Top plate of a palletizing station's base. It ties the frame together and carries a robot column and a control cabinet. Datum: the middle of the frame's top, x along its length.

- Frame: 1,357 x 580 mm outside; nothing may overhang it. Its side rails have M5 threads at y ±270, x ±120, ±360 and ±600.
- Column: its foot lies on this part. Eight M12 screws pass through into a threaded plate below, at x −161.5, y ±50 and ±140, and at x 40.5, y ±114 and ±148. They bring 1.3 kN m of overturning.
- Cabinet: four M8 x 12 screws come down through its 3 mm floor at x 203.5 and 523.5, y −110 and 60, and end in this part.
- An M6 earth screw at x 363.5, y −60 also ends in this part.
- Shoes and hands meet the outer edges. The shop's deburring drum takes 300 mm.
- 300 a year.

The cabinet's screws settle the thickness. They reach 9 mm past its floor, and a 10 mm plate gives them that much thread without nuts underneath, where they would be hard to reach. S235 plate is cheap, welds are not needed, and the laser cuts the outline to the frame's 1,357 x 580 mm with 5 mm corners.

The column's load does not have to bend this plate. Its eight M12 screws pass through 13.5 mm holes and clamp the deck between the column's foot and the threaded plate below.

Twelve M5 screws hold the deck to the rails. Their holes are countersunk to 11.6 mm, so the heads lie below the surface and catch no shoes. Countersinks and threads are made in a jig after cutting.

The plate is far too long for the drum, so its outer edges get a 0.4 mm chamfer from both sides. Powder coating follows, with the threads plugged and the top masked round the M6 one, so that the earth lead's lug lies on bare steel.

The model, in OpenSCAD:

```openscad
// Deck.

$fn = 96;

CLEARANCE_M5 = 5.5;
CLEARANCE_M12 = 13.5;
SUNK_HEAD = 2.24;  // ISO 10642: head over thread diameter
EDGE_BREAK = 0.4;  // chamfer on the open cut edges of pieces that are too large to tumble
DECK_T = 10;
DECK_W = 580;
DECK_R = 5;
BASE_FRONT = -462;  // conveyor end
BASE_BACK = 895;    // operator's end
TUBE_W = 40;
RAIL_Y = (DECK_W - TUBE_W) / 2;
DECK_M = 5;
DECK_SCREWS = 6;
DECK_SCREW_PITCH = 240;
SOLE_SCREWS = [for (p = [[55, 140], [55, 50], [257, 148], [257, 114]], side = [-1, 1]) [p.x, side * p.y]];
FLOOR_SCREWS = [for (x = [420, 740], y = [-110, 60]) [x, y]];
FLOOR_M = 8;
DECK_EARTH = [580, -60];
EARTH_M = 6;

DECK_SCREW_X = [for (k = [0 : DECK_SCREWS - 1]) (k - (DECK_SCREWS - 1) / 2) * DECK_SCREW_PITCH];
DECK_X = (BASE_FRONT + BASE_BACK) / 2;
DECK_L = BASE_BACK - BASE_FRONT;

eps = 0.2;

module rounded_rectangle(length, width, radius) {
    hull()
        for (x = [-1, 1], y = [-1, 1])
            translate([x * (length / 2 - radius), y * (width / 2 - radius)])
                circle(radius);
}

// Rounded slab with its top and bottom edges chamfered.
module slab(length, width, radius, thickness, edge) {
    hull() {
        translate([0, 0, edge])
            linear_extrude(thickness - 2 * edge)
                rounded_rectangle(length, width, radius);
        linear_extrude(thickness)
            rounded_rectangle(length - 2 * edge, width - 2 * edge, radius - edge);
    }
}

// Through hole, down from z = 0.
module hole(d, depth) {
    translate([0, 0, -depth - 1])
        cylinder(d = d, h = depth + 1 + eps);
}

// Through hole with a 90 degree countersink of diameter sink at z = 0.
module sunk_hole(d, depth, sink) {
    r = d / 2;
    rotate_extrude()
        polygon([
            [0, eps], [sink / 2 + eps, eps], [r, r - sink / 2],
            [r, -depth - 1], [0, -depth - 1]
        ]);
}

module deck_holes() {
    for (x = DECK_SCREW_X, side = [-1, 1])
        translate([x, side * RAIL_Y, DECK_T])
            sunk_hole(CLEARANCE_M5, DECK_T, SUNK_HEAD * DECK_M + 0.4);

    for (p = FLOOR_SCREWS)
        translate([p.x - DECK_X, p.y, DECK_T])
            hole(FLOOR_M, DECK_T);

    translate([DECK_EARTH.x - DECK_X, DECK_EARTH.y, DECK_T])
        hole(EARTH_M, DECK_T);

    for (p = SOLE_SCREWS)
        translate([p.x - DECK_X, p.y, DECK_T])
            hole(CLEARANCE_M12, DECK_T);
}

module deck() {
    difference() {
        slab(DECK_L, DECK_W, DECK_R, DECK_T, EDGE_BREAK);
        deck_holes();
    }
}

deck();
```
